This conductor joins the positive ends of three lithium cells and passes their current, 27 A at most and about 10 A on average, to one soldered AWG12 lead. Taking the lowest cell's centre as origin, the others are at (11.2, 19.4) and (-11.2, 19.4) mm; each can is 21.2 mm across with a raised contact of 10 mm, insulating rings cover the negative rims, the next cells, at another voltage, are centred 22.4 mm away, and a metal tube of 47 mm radius surrounds the pack about (22.4, 12.9). Soldering must not heat the cells, there is 1.2 mm of depth for the conductor, and we build 1,500 packs a year.

Copper carries 27 A in thin foil: the 8 × 0.3 mm tongue has 2.4 mm², so 11 A/mm² at the peak and about 4 on average. Over its 16.6 mm the tongue loses roughly 0.1 W at 27 A. Copper also spreads welding heat fast, so the welds need peel tests.

The foil is a rounded triangle that reaches 7 mm round each cell's centre. It covers the 10 mm contacts and stays about 5 mm from a like strip on the neighbouring cells.

The tongue runs sideways from the lowest cell into the gap beside the pack. Its end is centred at (-16.6, 0.9), which puts the solder joint 6 mm clear of the nearest can and leaves about 2 mm to the tube. That gap alone does not keep the cells cool: with the joint 200 K hotter than the cell, 2.4 mm² of copper over 16.6 mm leads about 11 W into the cell's contact. The lead must therefore be soldered to the tongue before the strip is welded to the cells.

It is flat, so laser cutting gives the whole part. The edges must be free of burrs, as a burr could cut through an insulating ring onto the can.

The part in CadQuery (millimetres):

```python
"""Plus strip. X runs to port and Y up from the tube's axis, so the lowest cell's centre, the brief's origin, is at (-22.4, -12.9)."""

import math
import cadquery as cq

SIDES = (1, -1)
CELL_PITCH = 22.4
CELL_UP = 6.5
STRIP_T = 0.3
TONGUES = {"minus": (-28.5, -29), "low": (28.5, -29), "high": (39, -12), "plus": (-39, -12)}  # each strip's lead is soldered here, 6 mm clear of the cans
TONGUE_WIDTH = 8


def cell_groups():
    """Three cells in parallel to each group: low, to port, to starboard, in the order of their voltages."""
    p, drop = CELL_PITCH, CELL_PITCH * math.sin(math.radians(60))
    flanks = [[(side * p / 2, CELL_UP), (side * 1.5 * p, CELL_UP), (side * p, CELL_UP - drop)] for side in SIDES]
    return [[(0, CELL_UP - drop), (p / 2, CELL_UP - 2 * drop), (-p / 2, CELL_UP - 2 * drop)], *flanks]


def strip_plan(which, more=0.0):
    """A cell strip seen from ahead; its tongue reaches into a gap beside the cells, and takes its lead before the strip is welded on, so that no soldering heats them."""
    low, port, starboard = cell_groups()
    groups, links, root = {
        "minus": ([low], [], low[2]),
        "low": ([low, port], [(low[0], port[2], 13)], low[1]),
        "high": ([port, starboard], [(port[0], starboard[0], 13)], port[2]),
        "plus": ([starboard], [], starboard[2]),
    }[which]
    plan = cq.Workplane("XY")
    for cells in groups:
        pad = cq.Workplane("XY").polyline(cells).close().offset2D(7 + more).extrude(STRIP_T)
        plan = plan.union(pad)
    for a, b, width in [*links, (root, TONGUES[which], TONGUE_WIDTH)]:
        height = width + 2 * more
        angle = math.degrees(math.atan2(b[1] - a[1], b[0] - a[0]))
        slot = (
            cq.Workplane("XY")
            .pushPoints([((a[0] + b[0]) / 2, (a[1] + b[1]) / 2)])
            .slot2D(math.dist(a, b) + height, height, angle)
            .extrude(STRIP_T)
        )
        plan = plan.union(slot)
    return plan


which = "plus"

result = strip_plan(which)
```
